At the back of a motor, a ball bearing slides in a wall and needs a steady push from a spring. An encoder sits just behind. One part should serve both.

From the wall's rear face, on the axis:
- Bearing bore 52.02 mm; the bearing's outer ring ends 5 mm inside.
- Wave spring 51.6 x 43.5 mm, giving 100 N at a height of 2.4 mm, against the outer ring.
- M4 threads in the wall at radius 34, at 30°, 150° and 270°.
- Encoder mount: its face 5 mm behind the wall, two M3 screws at radius 33, at 0° and 180°.
- A circlip on the shaft turns within radius 16.4.
- A brake magnet on the wall's other side has a stray field that must not reach the encoder.
- 500 a year.

The stray field chooses the material: steel leads it aside where aluminium would let it through. Free-cutting 11SMnPb30 turns and drills quickly, and zinc plating keeps rust off.

A spigot 51.92 mm across enters the bearing's bore with 0.1 mm of play and centres the cap. It is 2.6 mm long, which leaves exactly the spring's 2.4 mm before the bearing. The screws then pull the flange down on the wall, and the preload needs no setting.

The flange is 5 mm thick, to bring the encoder to its place, and 78 mm across, which leaves 2.75 mm of metal outside the 4.5 mm screw holes. Two M3 holes for the encoder lie between those screws. The 42 mm bore clears the circlip by over 4 mm and still leaves a face for the spring.

The part in CadQuery (millimetres):

```python
"""Bearing cap. Seats the wave spring, carries the encoder and shields it from the brake's field."""

import math
import cadquery as cq

CLEARANCE = {3: 3.4, 4: 4.5, 5: 5.5, 6: 6.6}
LEAD_IN = 0.5
EDGE_BREAK = 0.3
FLANGE_T = 15
HOUSING_L = 246.5
X_HOUSING = -FLANGE_T
X_REAR = X_HOUSING - HOUSING_L
SPIGOT_PLAY = 0.08
WALL_T = 22.5
X_FLOOR = X_REAR - WALL_T
REAR_BEARING = (25, 52, 15)
X_REAR_BEARING = -264
X_SPRING = X_REAR_BEARING - REAR_BEARING[2]
SPRING = (51.6, 43.5, 0.6, 2.4)  # outside, inside, strip, working height; 4.81 free
BEARING_CAP_D, BEARING_CAP_T, BEARING_CAP_BORE = 78, 5, 42
BEARING_CAP_SPIGOT = X_SPRING - SPRING[3] - X_FLOOR
CAP_SCREW_R = 34
CAP_SCREWS = (30, 150, 270)
CAP_SCREW = 4
EAR_R = 33
EARS = (0, 180)
EAR_SCREW = 3


def polar(r, angle):
    return r * math.cos(math.radians(angle)), r * math.sin(math.radians(angle))


def circle_of(r, angles):
    return [polar(r, a) for a in angles]


CAP_SPIGOT_R = (REAR_BEARING[1] - SPIGOT_PLAY) / 2
BEARING_CAP = [
    (CAP_SPIGOT_R - LEAD_IN, BEARING_CAP_SPIGOT), (CAP_SPIGOT_R, BEARING_CAP_SPIGOT - LEAD_IN), (CAP_SPIGOT_R, 0),
    (BEARING_CAP_D / 2 - EDGE_BREAK, 0), (BEARING_CAP_D / 2, -EDGE_BREAK), (BEARING_CAP_D / 2, -BEARING_CAP_T),
]

cap = (
    cq.Workplane("XZ")
    .polyline([(BEARING_CAP_BORE / 2, BEARING_CAP_SPIGOT), *BEARING_CAP, (BEARING_CAP_BORE / 2, -BEARING_CAP_T)])
    .close()
    .revolve(360, (0, 0, 0), (0, 1, 0))
    .copyWorkplane(cq.Workplane("XY", origin=(0, 0, BEARING_CAP_SPIGOT)))
    .pushPoints(circle_of(CAP_SCREW_R, CAP_SCREWS))
    .hole(CLEARANCE[CAP_SCREW])
    .pushPoints(circle_of(EAR_R, EARS))
    .hole(EAR_SCREW)
)

result = cap
```
